A plug-in busbar clip must bond the rack's earthed cage to the shelf's panel. Design the spring for one half; turned round, it serves the other.

Distances are from the clip's axis and its flange's earthed front.
- The cage wall is 10.75 off axis. Touch it 22.8 forward, within 0.2.
- The panel's rear face lies 0.23 to 0.65 forward. Its opening is 26 wide, with side slots 12 high; the clip must slide 3 mm each way.
- The plastic flange is 55 x 25.2 with corners of 4.5, its rear face 5.8 back. A 6 mm boss stands 20 off axis.
- The prong has three grooves, 5 wide at the tip and 7.8 apart. Their floors are 9 off axis up to 13 forward, then fall away inward.
- Notches 5.6 wide cross the flange's end and, 16.8 off axis, its top and bottom edges.

Expect 50 matings, warm; 40,000 a year.

One strip of phosphor bronze, 0.38 mm thick and nickel plated, does both jobs: it is springy, conducts, and can be made in a progressive die.

Three fingers run along the grooves. They lie on the floors as far as 13 mm forward, which keeps them slim in the panel's opening and leaves the 3 mm of slide. Beyond that they rise to crowns 11.2 mm off axis, so the cage presses each in by about 0.46. They taper from 4 to 2.8 mm.

Two tongues stand 0.8 mm proud of the plate. Even a panel 0.65 away presses them by 0.15. The tongue's tip is turned slightly back, so that its crown and not its cut edge slides on the panel.

Three 5 mm tabs fold behind the flange and hold the spring without screws. Relief slots beside them keep the folds from tearing the plate. A 6.3 mm hole clears the boss.

The model, in FreeCAD:

```python
"""Ground spring."""

import FreeCAD as App
import Part
from FreeCAD import Vector
from math import cos, pi, radians, tan

CLIP_H = 25.2
FLANGE_L = 55
BOSS_H = 1.55
BOSS_PITCH = 40
TIP_Y = -BOSS_H - 29.45
FLANGE_Y, FLANGE_R = 5.8, 4.5  # rear face, where the mould parts
DRAFT = 0.5
GROUND_T, GROUND_R = 0.38, 1.2
GROUND_X, GROUND_REST_Y = 9.2, -13  # the fingers lie on the floors of their grooves up to here, so that the nose floats 3 in the panel's opening of 26
GROUND_CROWN, GROUND_TIP = (11.1, -23.05), (9, -26.4)  # Open Rack V3: ground meets first, 21.25 before the bosses
GROUND_PITCH, GROUND_ROOT_W, GROUND_TIP_W, GROUND_TAPER_Y = 7.8, 4, 2.8, -6.5
PLATE_FROM, PLATE_X, PLATE_Z = 10.9, FLANGE_L / 2 - GROUND_T, CLIP_H / 2 - GROUND_T
BOSS_HOLE, WINDOW_X, WINDOW_W, WINDOW_H, WINDOW_R = 6.3, 13.8, 2.8, 5.5, 0.8
TONGUE = [(14.5, 5), (20, 6.7), (24.5, 6.7), (24.5, 9.3), (14.5, 9.3)]
TONGUE_LINE = [(15, GROUND_T / 2), (23.5, -0.62), (24.5, -0.56)]  # stands 0.8 proud for a panel 0.23 to 0.65 away; its tip lands on the flange as a stop
TONGUE_GAP = 0.5
TAB_W, TAB_X, RELIEF_W, RELIEF_L = 5, 16.8, 0.5, 1.5
TAB_HOOK = 3  # folded behind the flange
SLOPE = tan(radians(DRAFT))


def polygon(points):
    """A flat face from its corners."""
    return Part.Face(Part.makePolygon([*points, points[0]]))


def block(x, z, length, height):
    """A block as thick as the plate, centred on x and z."""
    return Part.makeBox(length, GROUND_T, height, Vector(x - length / 2, 0, z - height / 2))


def edges_along_y(shape):
    return [e for e in shape.Edges if abs(e.tangentAt(e.FirstParameter).y) > 0.99]


def both_ways(half):
    """An outline from its upper half."""
    return [*half, *((u, -v) for u, v in reversed(half))]


def strip(line, thick, radius, width):
    """A bent strip, centred on z = 0, from its middle line and the inside radius of its bends."""
    points = [Vector(x, y, -width / 2) for x, y in line]
    runs = [(b - a).normalize() for a, b in zip(points, points[1:])]
    normals = [Vector(-d.y, d.x, 0) for d in runs]
    r = radius + thick / 2

    # points of the middle line with their normals: the ends, and three for each bend
    stations = [(points[0], normals[0])]
    for p, d0, d1, n0, n1 in zip(points[1:], runs, runs[1:], normals, normals[1:]):
        half = d0.getAngle(d1) / 2
        stations += [
            (p - d0 * (r * tan(half)), n0),
            (p + (d1 - d0).normalize() * (r / cos(half) - r), (n0 + n1).normalize()),
            (p + d1 * (r * tan(half)), n1),
        ]
    stations.append((points[-1], normals[-1]))

    left = [p + n * (thick / 2) for p, n in stations]
    right = [p - n * (thick / 2) for p, n in reversed(stations)]
    edges = []
    last = right[-1]
    for side in (left, right):
        edges.append(Part.LineSegment(last, side[0]).toShape())
        last = side[0]
        for start, middle, end in zip(side[1::3], side[2::3], side[3::3]):
            edges.append(Part.LineSegment(last, start).toShape())
            edges.append(Part.Arc(start, middle, end).toShape())
            last = end
        edges.append(Part.LineSegment(last, side[-1]).toShape())
        last = side[-1]
    return Part.Face(Part.Wire(edges)).extrude(Vector(0, 0, width))


def tab_places():
    """Where the tabs of one ground spring cross the flange's edge; x points outward."""
    return [
        App.Placement(Vector(FLANGE_L / 2, 0, 0), App.Rotation()),
        App.Placement(Vector(TAB_X, 0, CLIP_H / 2), App.Rotation(Vector(0, 1, 0), -90)),
        App.Placement(Vector(TAB_X, 0, -CLIP_H / 2), App.Rotation(Vector(0, 1, 0), 90)),
    ]


def ground_finger_outline():
    """The three ground fingers, as y and z; they are joined behind the plate."""
    finger = [(1, -GROUND_ROOT_W / 2), (GROUND_TAPER_Y, -GROUND_ROOT_W / 2), (GROUND_REST_Y, -GROUND_TIP_W / 2), (TIP_Y, -GROUND_TIP_W / 2)]
    comb = [(y, z + k * GROUND_PITCH) for k in (-1, 0, 1) for y, z in both_ways(finger)]
    return [(2, comb[0][1]), *comb, (2, comb[-1][1])]


def ground_line():
    root = GROUND_X + SLOPE * (GROUND_T - GROUND_REST_Y)
    return [(PLATE_FROM, GROUND_T / 2), (root, GROUND_T / 2), (GROUND_X, GROUND_REST_Y), GROUND_CROWN, GROUND_TIP]


def tab_line(folded=True):
    """The middle line of a tab, from the flange's edge."""
    x, y = -GROUND_T / 2, FLANGE_Y + GROUND_T / 2
    end = (x - TAB_HOOK, y) if folded else (x, y + TAB_HOOK - (2 - pi / 2) * (GROUND_R + GROUND_T / 2))
    return [(-GROUND_T - RELIEF_L, GROUND_T / 2), (x, GROUND_T / 2), *([(x, y)] if folded else []), end]


folded = True

tongue = strip([(TONGUE[0][0], GROUND_T / 2), *TONGUE_LINE], GROUND_T, GROUND_R, CLIP_H)
tongue = tongue.common(polygon([Vector(x, -2, z) for x, z in TONGUE]).extrude(Vector(0, 4, 0)))

tab = strip(tab_line(folded), GROUND_T, GROUND_R, TAB_W)

fingers = strip(ground_line(), GROUND_T, GROUND_R, 2 * PLATE_Z)
fingers = fingers.common(polygon([Vector(0, y, z) for y, z in ground_finger_outline()]).extrude(Vector(FLANGE_L, 0, 0)))

# room for the tongues
room = polygon([Vector(x, 0, z) for x, z in TONGUE]).makeOffset2D(TONGUE_GAP).extrude(Vector(0, GROUND_T, 0))
room = room.common(Part.makeBox(FLANGE_L, GROUND_T, CLIP_H, Vector(TONGUE[0][0], 0, -CLIP_H / 2)))

window = block(WINDOW_X, 0, WINDOW_W, WINDOW_H)
window = window.makeFillet(WINDOW_R, edges_along_y(window))

plate = Part.makeBox(PLATE_X - PLATE_FROM, GROUND_T, 2 * PLATE_Z, Vector(PLATE_FROM, 0, -PLATE_Z))
corners = [e for e in edges_along_y(plate) if e.CenterOfMass.x > PLATE_X - 0.01]
plate = plate.makeFillet(FLANGE_R - GROUND_T, corners)
for cutter in (
    room,
    room.mirror(Vector(0, 0, 0), Vector(0, 0, 1)),
    window,
    Part.makeCylinder(BOSS_HOLE / 2, GROUND_T, Vector(BOSS_PITCH / 2, 0, 0), Vector(0, 1, 0)),
    block(PLATE_X, 0, 2 * RELIEF_L, TAB_W + 2 * RELIEF_W),
    block(TAB_X, PLATE_Z, TAB_W + 2 * RELIEF_W, 2 * RELIEF_L),
    block(TAB_X, -PLATE_Z, TAB_W + 2 * RELIEF_W, 2 * RELIEF_L),
):
    plate = plate.cut(cutter)

spring = plate.fuse(fingers).fuse(tongue).fuse(tongue.mirror(Vector(0, 0, 0), Vector(0, 0, 1)))
for place in tab_places():
    spring = spring.fuse(tab.transformed(place.toMatrix()))

result = spring.removeSplitter()
Part.show(result)
```
